A quadcopter's two hinged blades sit on pins of a hub and need something above to keep them there. The owner must be able to take it off with one small screwdriver and put it back true.

Datum: rotor axis and the hub's flat top, z = 0.
- The hub is 17 × 7.2 mm in plan, with corners of 2.8 mm radius. Its pins, 3 mm across, stand at x ±5.5 and end at z 0. Each has a hole in its top, 1.25 mm across and 1.3 mm deep.
- A 1.1 mm pilot hole for a 1.4 mm tapping screw lies on the axis. The screw's head is 2.7 mm across and 1.15 mm high.
- When the drone folds, another arm's hinge passes 2.5 mm above the hub's top. The screw head must clear it too.
- Each blade lifts with up to 0.3 N, at up to 9,500 rpm.
- Yearly need: 800,000.

With only 2.5 mm overhead, the screw head has to be sunk. The cap is 2 mm thick, with a central boss 0.3 mm higher, and the head sits in it flush with the boss.

It is moulded in ABS and follows the hub's outline, so it covers both pins and keeps the blades from lifting off. Two pegs, 1.2 mm across and 1 mm long, enter the pins with 0.05 mm of play. They set the cap true and stop it turning, so a single screw is enough and the owner has nothing to align.

Pockets 0.7 mm deep lighten the top and leave 0.9 mm ribs. They are the same on both sides of the axis, which keeps the cap in balance at 9,500 rpm. The mould parts at the lower edge and needs no slide.

CAD program (OpenSCAD, mm):

```openscad
// Hub cap. One screw from above holds it; with that out, the blades lift off their pins.
//
// The hub's flat top, z = 0 in the brief, lies here at z = 8.4 (CAP_Z).

$fn = 96;

RIB = 0.9;
SCREW_HEAD_D = 2.7;
SCREW_HEAD_H = 1.15;
CLEAR_D = 1.6;
HUB_L = 17;
HUB_W = 7.2;
HUB_CORNER = 2.8;
CAP_Z = 8.4;
CAP_TOP = 10.4;
CAP_ROUND = 0.4;
CAP_POCKET = 0.7;
CAP_BOSS_D = 4.4;
CAP_BOSS_H = 0.3;
CAP_BOSS_DRAFT = 20;
CAP_PEG_D = 1.2;
CAP_PEG_L = 1;
CAP_SEAT_Z = CAP_TOP + CAP_BOSS_H - SCREW_HEAD_H;
BLADE_PIN_X = 5.5;
eps = 0.01;

module pockets() {
    difference() {
        offset(r = HUB_CORNER - RIB)
            square([HUB_L - 2 * HUB_CORNER, HUB_W - 2 * HUB_CORNER], center = true);
        square([HUB_L, RIB], center = true);
        for (side = [1, -1])
            translate([side * BLADE_PIN_X, 0])
                square([RIB, HUB_W], center = true);
    }
}

// A corner of the cap, its top edge rounded.
module corner() {
    rotate_extrude()
        polygon([
            [0, CAP_Z],
            [HUB_CORNER, CAP_Z],
            for (a = [0 : 5 : 90])
                [HUB_CORNER - CAP_ROUND * (1 - cos(a)), CAP_TOP - CAP_ROUND * (1 - sin(a))],
            [0, CAP_TOP]
        ]);
}

module plate() {
    hull()
        for (x = [1, -1], y = [1, -1])
            translate([x * (HUB_L / 2 - HUB_CORNER), y * (HUB_W / 2 - HUB_CORNER), 0])
                corner();
}

// The screw's boss, from below the pockets' floor to above the cap's top.
module boss() {
    r = CAP_BOSS_D / 2;
    rotate_extrude()
        polygon([
            [0, CAP_TOP - CAP_POCKET - eps],
            [r, CAP_TOP - CAP_POCKET - eps],
            [r, CAP_TOP],
            [r - CAP_BOSS_H * tan(CAP_BOSS_DRAFT), CAP_TOP + CAP_BOSS_H],
            [0, CAP_TOP + CAP_BOSS_H]
        ]);
}

module peg() {
    r = CAP_PEG_D / 2;
    foot = CAP_Z - CAP_PEG_L;
    rotate_extrude()
        polygon([
            [0, foot],
            [r - 0.2, foot],
            [r, foot + 0.3],
            [r, CAP_Z + eps],
            [0, CAP_Z + eps]
        ]);
}

module cap() {
    difference() {
        union() {
            difference() {
                plate();
                translate([0, 0, CAP_TOP - CAP_POCKET])
                    linear_extrude(CAP_POCKET + eps)
                        pockets();
            }
            boss();
            for (side = [1, -1])
                translate([side * BLADE_PIN_X, 0, 0])
                    peg();
        }
        translate([0, 0, CAP_Z - eps])
            cylinder(d = CLEAR_D, h = CAP_SEAT_Z - CAP_Z + 2 * eps);
        translate([0, 0, CAP_SEAT_Z])
            cylinder(d = SCREW_HEAD_D + 0.15, h = CAP_TOP + 1 - CAP_SEAT_Z);
    }
}

cap();
```
